This is the middle shell of a servo motor. It holds the stator and joins the two end bells. Datum: rear face and shaft axis; y points up.

- Length between bells: 129.8 mm.
- Stator: 88.0 mm outside, front end 102 mm from the datum, 76.3 mm long, with twelve axial flutes 4.05 wide and 1.6 deep, one facing down.
- Spigots, 7 mm long with O-rings: 88.94 mm at the rear, 86.94 mm in front.
- M4 screws: front (±44, ±26) and (±26, ±44); rear (±44, 26) and (±26, -44).
- The rear bell has a 3.1 mm locating hole at (14.5, -45.5).
- M8 mounting bolts, heads 13 mm, lie in front at (±40.7, ±40.7) and need a straight key from behind.
- Peak torque 19.8 Nm; stator up to 135 °C with the shell at 125 °C; storage at -25 °C.
- Width at most 110 mm; 6,000 a year.

The section can stay constant from end to end, so I extrude it in 6061-T6, saw it and bore it. Aluminium also carries the stator's heat to the front.

The stator bore is 87.9 mm, a 0.1 mm shrink fit. At the hot limit, differential growth takes about 0.095 mm, leaving almost no grip. A 4 mm pin hole through the underside, 63.8 mm from the rear, therefore lets a pin enter the lower flute and take 19.8 / 0.043 = 460 N.

The rear bore is 89 mm, so the stator enters there. It stops at the step to the 87 mm front bore.

Corner reliefs with 9 mm radius run the full length and leave 3.2 mm round a bolt head. The wall over the stator is thinnest there, at 3.6 mm. The ribs beside them hold the M4 threads, which are 11 mm deep. A 3 mm hole in the rear face takes a dowel that clocks the bell. The outline is 98 mm square.

The model, in build123d:

```python
"""Housing."""

from functools import cache
from math import radians, tan
from build123d import *

FLANGE_T = 10.2
HOUSING, HOUSING_END = 98, -140
HOUSING_L = -HOUSING_END - FLANGE_T
RIB_EDGE, RELIEF_R, TOP_EDGE_R, SIDE_EDGE_R = 31, 9, 2.5, 0.6
BAND, VEE, VEE_EDGE, VEE_R = 11, (43.4, 18.3), 22.5, 3  # flat side band between two V-grooves
PORT_FAR, PORT_NEAR = 44, 26  # screw places in the ribs
FRONT_SEAT = 87
REAR_SEAT = 89
SEAT_L = 8
LEAD_IN = 0.8
SHRINK_FIT = 0.1  # still tight with the housing at 125 C and the iron at 135 C; 220 MPa in the V-grooves at -30 C
STATOR_PIN_D = 4
STATOR_PIN_L = 6
M4_DEPTH = 11
DOWEL_D = 3
DOWEL_L = 10
DOWEL_AT = (14.5, -45.5)
STACK, STACK_Z = 76.2, -38
STATOR_D = 88
SHEET = 0.35
SHEET_FILM = 0.01  # phosphate and bonding varnish between two sheets
SHEET_PITCH = SHEET + SHEET_FILM
SHEETS = round(STACK / SHEET_PITCH)
IRON = SHEETS * SHEET_PITCH - SHEET_FILM  # the stacks' greatest height; they may be one sheet lower


def corners(x, y):
    return [(x, y), (-x, y), (-x, -y), (x, -y)]


def mirrored(half):
    """A right half, with its mirror image across the y axis."""
    return half + [(-p[0], *p[1:]) for p in half[::-1]]


def outline(points, plane=Plane.XY):
    """A sketch through corners (x, y) or (x, y, radius)."""
    with BuildSketch(plane) as sketch:
        Polygon(*[p[:2] for p in points], align=None)
        for p in points:
            if len(p) > 2:
                fillet(sketch.vertices().sort_by_distance((p[0], p[1], 0))[0], p[2])
    return sketch.sketch


def half_section(points):
    """A sketch of corners (r, z) to revolve about z."""
    return outline(points, Plane.XZ)


PORTS = corners(PORT_FAR, PORT_NEAR) + corners(PORT_NEAR, PORT_FAR)
REAR_PORTS = corners(PORT_FAR, PORT_NEAR)[:2] + corners(PORT_NEAR, PORT_FAR)[2:]
STATOR_PIN_AT = (0, -HOUSING / 2, STACK_Z - IRON / 2 - HOUSING_END)
STATOR_SEAT, STATOR_STOP = (STATOR_D - SHRINK_FIT) / 2, STACK_Z - HOUSING_END
HOUSING_BORE = [(REAR_SEAT / 2 + 0.5, 0), (REAR_SEAT / 2, LEAD_IN), (REAR_SEAT / 2, SEAT_L), (STATOR_SEAT, SEAT_L + 1.5), (STATOR_SEAT, STATOR_STOP),
                (FRONT_SEAT / 2, STATOR_STOP), (FRONT_SEAT / 2, HOUSING_L - LEAD_IN), (FRONT_SEAT / 2 + 0.5, HOUSING_L)]


def tap_drill(thread):
    """Core drill, and how much deeper than the thread it goes at full diameter."""
    pitch = {3: 0.5, 4: 0.7, 6: 1}[thread]
    return thread - pitch, 3 * pitch


@cache
def tapped_hole(thread, depth):
    """A blind tapped hole from z = 0 downward, with the drill's point and a countersunk mouth."""
    core, more = tap_drill(thread)
    with BuildPart() as hole:
        revolve(half_section([(0, 0), (thread / 2 + 0.2, 0), (thread / 2, -0.2), (thread / 2, -depth), (core / 2, -depth), (core / 2, -depth - more), (0, -depth - more - core / 2 * tan(radians(20)))]), Axis.Z)
    return hole.part


@cache
def dowel_hole(d):
    depth = DOWEL_L / 2 + 0.5
    with BuildPart() as hole:
        revolve(half_section([(0, 0), (d / 2 + 0.3, 0), (d / 2, -0.3), (d / 2, -depth), (d / 2 - 0.1, -depth), (d / 2 - 0.1, -depth - 1), (0, -depth - 1.5)]), Axis.Z)
    return hole.part


def from_below(places, z):
    return [Location((x, y, z), (180, 0, 0)) for x, y in places]


def housing_outline():
    h = HOUSING / 2
    quarter = [(h, BAND, 1), (*VEE, VEE_R), (h, VEE_EDGE, SIDE_EDGE_R), (h, RIB_EDGE, SIDE_EDGE_R), (RIB_EDGE, RIB_EDGE, RELIEF_R), (RIB_EDGE, h, TOP_EDGE_R)]
    return mirrored([(x, -y, r) for x, y, r in quarter[::-1]] + quarter)


with BuildPart() as housing:
    extrude(outline(housing_outline()), HOUSING_L)
    revolve(half_section(HOUSING_BORE + [(0, HOUSING_L), (0, 0)]), Axis.Z, mode=Mode.SUBTRACT)
    with Locations(*[(x, y, HOUSING_L) for x, y in PORTS], *from_below(REAR_PORTS, 0)):
        add(tapped_hole(4, M4_DEPTH), mode=Mode.SUBTRACT)
    with Locations(*from_below([DOWEL_AT], 0)):
        add(dowel_hole(DOWEL_D), mode=Mode.SUBTRACT)
    with Locations(Location(STATOR_PIN_AT, (90, 0, 0))):
        CounterSinkHole(STATOR_PIN_D / 2, STATOR_PIN_D / 2 + 0.3, STATOR_PIN_L, 90)

result = housing.part
```
